The user sets a robot mower's cutting height with a knob on its top, through 288 degrees. This is the knob's base; a separate handle is screwed onto it. Heights in mm from the floor of the round well it sits in, which is 61 across.

- Bearing: a 16.4 bore through the roof, ending at −7.4. A push-on clip for a 16 shaft holds the knob from below.
- Seal: a 16 x 2 O-ring in a seat 19.2 across and 2.6 deep.
- Spindle: 8 mm, reaching up to +2.5, with a flat 3 from its axis. The flat faces right at the middle setting, where the handle points ahead. It enters blind as the housing is closed, perhaps a little out of line.
- Handle: stands on a flat top; two 2.9 screws from below, 19 behind the axis and 14 ahead.

Turning takes about 0.3 N m. Rain and sun; 20,000 a year.

Stem and socket do the work here: they bear, seal and drive. PA6-GF30 is strong enough for a small flat under the hand's torque and runs well in a plastic bore.

The stem is about 16 mm across and goes down to −14, which leaves room for the clip below the bearing. Its socket has a matching flat, relieved in the middle so that it bears at both edges, where the lever is longest. A flared mouth and a ramp up to the flat turn the knob into line as the spindle enters.

The disc is 58 mm across, 1.5 mm clear of the well all round. It is a 2.5 mm plate at +6 with a skirt down to 0.6, and is hollow, so the handle's screw heads disappear underneath. An inner ring reaches to 0.1 mm above the floor, over the edge of the O-ring's seat, and keeps the O-ring in. The mould parts at the skirt's edge, without slides.

The part in build123d (millimetres):

```python
"""Knob."""

import math
from build123d import *

CLEAR = {2.2: 2.6, 2.9: 3.4, 3: 3.4, 3.5: 4.1, 4: 4.5, 4.2: 4.9, 6: 6.6}
SHAFT_D = 8
SHAFT_FLAT = 3
KNOB_R = 29
KNOB_FACE = 6
KNOB_WALL = 2.5
KNOB_STEM = -14
GRIP_SCREWS = [(0, -19), (0, 14)]


def tan(degrees):
    return math.tan(math.radians(degrees))


def outline(points, radius=0.0, plane=Plane.XY):
    """A flat polygon on the plane, its corners rounded."""
    face = Face(Wire.make_polygon([Vector(*p) for p in points]))
    face = face.fillet_2d(radius, face.vertices()) if radius else face
    return plane * (face if face.normal_at().Z > 0 else -face)


def section(*points):
    """A half section (radius, z) to revolve."""
    return outline(points, plane=Plane.XZ)


def raised(face, z0, z1, draft=1.0):
    """The face laid at z0 and drawn to z1, narrowing by the draft."""
    solid = Solid.extrude_taper(face, face.normal_at() * abs(z1 - z0), draft) if draft else Solid.extrude(face, (0, 0, z1 - z0))
    return Pos(0, 0, z0) * (solid if (solid.center().Z > 0) == (z1 > z0) else solid.mirror(Plane.XY))


def cone(radius, z0, z1, at=(0, 0), draft=1.0):
    """A boss or core pin of that radius at z0, narrowing toward z1 by the draft."""
    plane, height = Plane((at[0], at[1], z0), x_dir=(1, 0, 0), z_dir=(0, 0, z1 - z0)), abs(z1 - z0)
    return Solid.make_cone(radius, radius - height * tan(draft), height, plane) if draft else Solid.make_cylinder(radius, height, plane)


def pin(diameter, z0, z1, at=(0, 0)):
    return cone(diameter / 2, z0, z1, at, 0)


def block(width, length, z0, z1, at=(0, 0), radius=0.0, draft=0.0):
    x, y = width / 2, length / 2
    return raised(outline([(at[0] + i * x, at[1] + k * y) for i, k in ((-1, -1), (1, -1), (1, 1), (-1, 1))], radius), z0, z1, draft)


def along(profile, y0, y1, radius=0.0):
    """A rear profile (x, z) drawn from y0 to y1."""
    return Solid.extrude(outline(profile, radius, Plane.XZ.offset(-y0)), (0, y1 - y0, 0))


def flatted(diameter, flat, z0, z1, draft=0.0):
    """A round with one flat, that far from its axis toward +x."""
    with BuildSketch() as shape:
        Circle(diameter / 2)
        with Locations((flat + diameter / 2, 0)):
            Rectangle(diameter, 2 * diameter, mode=Mode.SUBTRACT)
    return raised(shape.face(), z0, z1, draft)


seat = KNOB_FACE - KNOB_WALL
with BuildPart() as knob:
    revolve(section((0, KNOB_FACE), (KNOB_R - 1.5, KNOB_FACE), (KNOB_R - 0.1, KNOB_FACE - 1.4), (KNOB_R, 0.6), (KNOB_R - 2, 0.6), (KNOB_R - 2.1, seat), (11.1, seat), (11, 0.1),
                    (9.4, 0.1), (9.3, seat), (8.07, seat), (7.9, KNOB_STEM + 1), (7, KNOB_STEM), (0, KNOB_STEM)))
    # The socket for the spindle; its flat is relieved in the middle and bears at both edges
    add([flatted(SHAFT_D + 0.4, SHAFT_FLAT + 0.2, KNOB_STEM - 1, seat + 0.6, 0.55), block(4, 2.4, KNOB_STEM - 1, seat + 0.6, (SHAFT_FLAT + 0.6, 0), 0.6, 0.55),
         cone(5.2, KNOB_STEM, KNOB_STEM + 1.2, draft=45)], mode=Mode.SUBTRACT)
    # A ramp up to the flat turns the knob into line as the housing closes
    add(cone(SHAFT_D / 2 + 0.2, KNOB_STEM - 1, 0, draft=0.55) & along([(0, KNOB_STEM), (SHAFT_FLAT + 1.5, KNOB_STEM), (SHAFT_FLAT, KNOB_STEM + 6), (0, KNOB_STEM + 6)], -5, 5), mode=Mode.SUBTRACT)
    add([pin(CLEAR[2.9], 0, KNOB_FACE + 1, at) for at in GRIP_SCREWS], mode=Mode.SUBTRACT)

result = knob.part
```
